- Takes torque from a hollow gear and passes it to a larger wheel, on a fixed pin.
- Heights from its lower end, z = 0, which runs on a steel shim 6 across.
- Pin: hardened, 2.97 thick, up to z = 4.2; above that it tapers. A fixed bush face 6 across stands at z = 4.8.
- Hollow gear: soft steel roof from z = 0.1 to 1.6, with a hole of 17 serrations between diameters 6.3 and 7.08, matching teeth of module 0.4, 20 degrees, shift +0.3. The joint must hold 1.6 N m and is made from above.
- Driven wheel: 58 teeth, module 0.4, shift -0.3, 15 mm away, z = 2.5 to 4.9.
- Stall tooth force 460 N; 800 rpm; grease.
- 1,500 pieces a year.

The wheel and the 15 mm distance call for 17 teeth, shifted by +0.3, which also thickens their roots. The serrated hole has the same tooth form, so one hobbing pass serves both jobs. The lower 1.6 mm is simply turned down to 7.1 as stubs, and the full teeth, 7.84 across, form the shoulder that seats on the roof.

The height is 4.7, which leaves 0.1 of end float under the bush. That gives 2.2 mm of overlap with the wheel. At stall the root sees 460 / (2.2 × 0.4 × 0.33) = 1,580 MPa. That is high and suits only a rare peak, so I use 16MnCr5, case-hardened and ground. The stubs are hard too, since the roof they press into is soft.

The bore is 3, for 0.03 of play on the pin. Its chamfer is 0.3 at the foot, to lead the pin in and hold grease, and 0.1 at the top.

The part in FreeCAD (millimetres):

```python
"""Bell pinion."""

import math
import FreeCAD as App
import Part
from FreeCAD import Vector

BREAK, LEAD_IN = 0.2, 0.3
PINION_2 = (0.4, 17, 0.3)
PRESSURE_ANGLE, BACKLASH = 20, 0.02  # backlash of each gear
PINION_2_H = 4.7
STUB_2_D = 7.1
STUB_2_H = 1.6
BELL_BORE = 3  # the smallest bore that can be ground, so the pins are thicker inside the gears than at their ends
PIN_LEAD = 0.1  # it adds to the chamfer of the pin


def tip_d(gear):
    module, teeth, shift = gear
    return module * (teeth + 2 + 2 * shift)


def root_d(gear):
    module, teeth, shift = gear
    return module * (teeth - 2.5 + 2 * shift)


def polar(r, degrees):
    return Vector(r * math.cos(math.radians(degrees)), r * math.sin(math.radians(degrees)), 0)


def half_tooth(gear, r):
    """Half the angle that an involute tooth takes up at radius r."""
    module, teeth, shift = gear
    a, pitch_d = math.radians(PRESSURE_ANGLE), module * teeth
    thick = module * (math.pi / 2 + 2 * shift * math.tan(a)) - BACKLASH
    b = math.acos(min(1, pitch_d / 2 * math.cos(a) / r))
    return math.degrees(thick / pitch_d + (math.tan(a) - a) - (math.tan(b) - b))


def toothed(gear):
    """A gear's outline, with a tooth on +x."""
    low, high = root_d(gear) / 2, tip_d(gear) / 2
    flank = [(r, half_tooth(gear, r)) for r in (low, (low + high) / 2, high)]
    step = 360 / gear[1]
    edges = []
    for k in range(gear[1]):
        rising = [polar(r, k * step - a) for r, a in flank]
        falling = [polar(r, k * step + a) for r, a in reversed(flank)]
        edges += [
            Part.Arc(*rising).toShape(),
            Part.Arc(rising[-1], polar(high, k * step), falling[0]).toShape(),
            Part.Arc(*falling).toShape(),
            Part.Arc(falling[-1], polar(low, (k + 0.5) * step), polar(low, (k + 1) * step - flank[0][1])).toShape(),
        ]
    return Part.Face(Part.Wire(edges))


def half_section(*corners):
    """Half the section of a round piece, from (diameter, z) corners."""
    # on -x, so that the seam of the turned faces falls between two teeth
    points = [Vector(-d / 2, 0, z) for d, z in corners]
    return Part.Face(Part.makePolygon(points + points[:1]))


def gear_blank(*corners, gear):
    """A turned blank from (diameter, z) corners, with its teeth cut."""
    blank = half_section(*corners).revolve(Vector(0, 0, 0), Vector(0, 0, 1), 360)
    teeth = toothed(gear).extrude(Vector(0, 0, max(z for _, z in corners)))
    return blank.common(teeth)


def stub_pinion(gear, height, stub_d, stub_h, bore, foot_lead, head_lead):
    """A pinion whose teeth are turned down to stubs at its foot, for the gear that they are pressed into. The chamfers of its bore lead the pin in and hold grease."""
    tip = tip_d(gear)
    return gear_blank(
        (bore, foot_lead), (bore + 2 * foot_lead, 0), (stub_d - 2 * BREAK, 0), (stub_d, BREAK), (stub_d, stub_h), (tip, stub_h),
        (tip, height - BREAK), (tip - 2 * BREAK, height), (bore + 2 * head_lead, height), (bore, height - head_lead), gear=gear)


result = stub_pinion(PINION_2, PINION_2_H, STUB_2_D, STUB_2_H, BELL_BORE, LEAD_IN, PIN_LEAD)
Part.show(result)
```
